Design the crossbar of a camera gimbal. It hangs from the roll motor and carries a side arm at each end, with the camera ball between them.

Take the ball's centre as datum, with z along the roll axis towards the motor and x along the crossbar.
- The motor's rotor bears at z 72. It has four M2.5 threads on a 14 mm circle and a 7 mm hollow shaft for thin flex leads.
- A fixed housing, 36 mm across, begins at z 73.5.
- The side arms butt against the ends at x ±30. They are 22 mm wide there, end at z 69, and have 3.4 mm holes at y ±5.5, z 64. Between these holes, at y 0, z 64, each arm's way for leads opens, 3.2 mm wide and 4 mm high.
- The ball sweeps a radius of 57.5 mm.

Leads must get from the motor's centre to either arm. About 0.5 kg hangs below, at up to 2 g, and the motor turns it with 0.15 N m at peak. 40 a year.

The loads are small: 0.5 kg at 2 g is 10 N. The leads need hidden ways that cross inside the piece, which suits sintered PA12.

The bar is 60 mm long and 22 mm wide, like the arms. It fills the height between ball and motor: its underside is at z 59.5, 2 mm clear of the ball, and its top at z 69. A round pad, 36 mm across, rises to the rotor at z 72 and leaves 1.5 mm to the fixed housing.

Four M2.5 screws go up from below. Their heads sit in 5 mm counterbores at z 67, out of the ball's way, with 5 mm of nylon under them.

A 7 mm hole under the motor's hollow shaft, as wide as the shaft's own, meets a 3 mm bore along the whole bar, so leads can turn to either end. Beside that bore, each end has two holes for M3 inserts, because threads cut in nylon would wear with repeated service.

The screws' counterbores set the size of both. A 4 mm bore would come within 0.45 mm of them, and an 8 mm hole within 0.5 mm. Walls that thin don't sinter reliably, and a gap would let the leads rub on the screw heads. The 3 mm bore and the 7 mm hole leave walls of 0.95 and 1 mm.

CAD program (build123d, mm):

```python
"""Yoke."""

import math
from build123d import *

CLEAR = {2: 2.4, 2.5: 2.9, 3: 3.4, 4: 4.5, 5: 5.5}
INSERT_D, INSERT_L = 4, 4
CAP_R = 57.5
GIMBAL_PCD = 14
ROLL_FACE = 72
YOKE_HALF, YOKE_W, YOKE_SCREW = 30, 22, (5.5, 64)
X, Y, Z = Vector(1, 0, 0), Vector(0, 1, 0), Vector(0, 0, 1)
SIDES = (-1, 1)
ADD = Mode.ADD
CUT = Mode.SUBTRACT


def polar(radius, angle, z=0):
    return Vector(radius * math.cos(math.radians(angle)), radius * math.sin(math.radians(angle)), z)


def circle_of(diameter, count=4, start=45):
    return [polar(diameter / 2, start + k * 360 / count) for k in range(count)]


def corners(u, v):
    return [(a * u, b * v) for a in SIDES for b in SIDES]


def rectangle(u0, u1, v0, v1, radius=0):
    return [(u, v, radius) for u, v in ((u0, v0), (u1, v0), (u1, v1), (u0, v1))]


def outline(plane, points):
    """A sketch through points (u, v), or (u, v, corner radius)."""
    with BuildSketch(plane) as sketch:
        Polygon(*[p[:2] for p in points], align=None)
        for u, v, radius in (p for p in points if len(p) > 2 and p[2]):
            fillet(sketch.vertices().sort_by_distance((u, v, 0))[0], radius)
    return sketch.sketch


def prism(axis, points, start, end, mode=ADD, turn=0):
    """An outline extruded along x (points are y, z), y (x, z) or z (x, y), and turned about z."""
    plane, way = {"x": (Plane.YZ.offset(start), X), "y": (Plane.XZ.offset(-start), Y), "z": (Plane.XY.offset(start), Z)}[axis]
    extrude(outline(plane, points).rotate(Axis.Z, turn), amount=end - start, dir=way.rotate(Axis.Z, turn), mode=mode)


def boss(d, at, way, length, mode=ADD):
    with Locations(Plane(origin=at, z_dir=way)):
        Cylinder(d / 2, length, align=(Align.CENTER, Align.CENTER, Align.MIN), mode=mode)


def turned(points, mode=ADD):
    """A profile of (radius, z) revolved about z."""
    revolve(outline(Plane.XZ, points), Axis.Z, mode=mode)


def insert_hole(at, way, depth=INSERT_L + 1.5):
    boss(INSERT_D, at, way, depth, CUT)


def motor_screws(origin, way, depth, head):
    """Four counterbored M2.5 holes on a gimbal motor's pattern; the motor lies behind origin, the heads sit depth along way."""
    plane = Plane(origin=origin, z_dir=way, x_dir=X if abs(Vector(way).X) < 0.5 else Y)
    for at in circle_of(GIMBAL_PCD):
        boss(CLEAR[2.5], plane.from_local_coords(at), way, depth, CUT)
        boss(5, plane.from_local_coords(at + Z * depth), way, head, CUT)


under, top = CAP_R + 2, ROLL_FACE - 3
with BuildPart() as part:
    prism("x", rectangle(-YOKE_W / 2, YOKE_W / 2, under, top, 2), -YOKE_HALF, YOKE_HALF)
    turned([(0, under), (17, under), (18, under + 1), (18, ROLL_FACE - 1), (17, ROLL_FACE), (0, ROLL_FACE)])
    boss(7, (0, 0, ROLL_FACE), -Z, 11, CUT)
    boss(3, (-YOKE_HALF, 0, YOKE_SCREW[1]), X, 2 * YOKE_HALF, CUT)  # cable way, 0.95 mm from the counterbores
    motor_screws(Z * ROLL_FACE, -Z, 5, 8)
    for x, y in corners(YOKE_HALF, YOKE_SCREW[0]):
        insert_hole((x, y, YOKE_SCREW[1]), X * (-x / abs(x)))

result = part.part
```
